Under the 304L lid of a vacuum vessel hangs a second, hot lid on a central stem, and this part holds the stem's head so that it can rise but not fall or turn; 40 are needed a year. The head is 27.8 mm across and 7 high on a 17.8 mm shank, has a radial slot 3.2 mm wide from radius 9.9 out to its rim, and needs 6 mm of free rise, as the hot lid lands 3 mm early and its chamber then grows 2; turning must stay under 4 mm at a radius of 133. The upper lid is 15 mm thick, may not be drilled through and has two 5 mm dowel holes, 9 deep from its top, at radius 15, 45° and 225° round from the slot (anticlockwise from above); heat shields come within 24 mm of its underside, weight, cargo and a spring load the part with 125 N, and it works in vacuum, without grease or trapped air.

The height adds up from the brief: a 4 mm floor, the 7 mm head and 6 mm of rise make 17, inside the 24 available. Bores of 28 and 18 mm leave the head and shank 0.2 mm of play. The floor's ledge carries 125 N on about 340 mm², or 0.4 MPa.

A 3 mm hole through the floor at radius 11.7 takes a pressed pin that stands in the head's slot. Its play of 0.1 mm each way and the head's own 0.1 mm sideways grow together to 0.2 × 133 / 11.7 = 2.3 mm at the 133 radius, still under 4.

Outside the bore, three M4 screws on a 39 mm circle go up into blind holes in the lid. The first is 75° round from the pin, which leaves at least 5 mm of steel between these holes and the lid's dowel holes. The screws are drilled through lengthwise, so that they trap no air, and silver-plated, as they get no grease. Their heads sink fully into 7.5 mm counterbores, 4 deep. That circle and its counterbores bring the outside to 50 mm.

The cup is turned from 304L bar, since all but its small holes is round. It is the lid's own steel, so the two grow alike.

The part in CadQuery (millimetres):

```python
"""Hanger cup."""

import cadquery as cq

CLEAR = {3: 3.4, 4: 4.5, 5: 5.5, 6: 6.6, 8: 9}  # clearance holes
CUP_D, CUP_H, CUP_FLOOR, CUP_PCD, STEM_D, KEY_PIN_R = 50, 17, 4, 39, 18, 11.7
KEY_PIN_D = 3
CUP_COUNTERBORE = 7.5

screws = cq.Workplane("XY").polarArray(CUP_PCD / 2, 75, 360, 3)
cup = (
    cq.Workplane("XY")
    .circle(CUP_D / 2)
    .circle(STEM_D / 2)
    .extrude(CUP_H)
    .faces(">Z")
    .workplane(origin=(0, 0, CUP_H))
    .hole(STEM_D + 10, CUP_H - CUP_FLOOR)
    .moveTo(KEY_PIN_R, 0)
    .hole(KEY_PIN_D)
    .cut(screws.circle(CLEAR[4] / 2).extrude(CUP_H))
    .cut(screws.circle(CUP_COUNTERBORE / 2).extrude(CUP_FLOOR))
)

result = cup
```
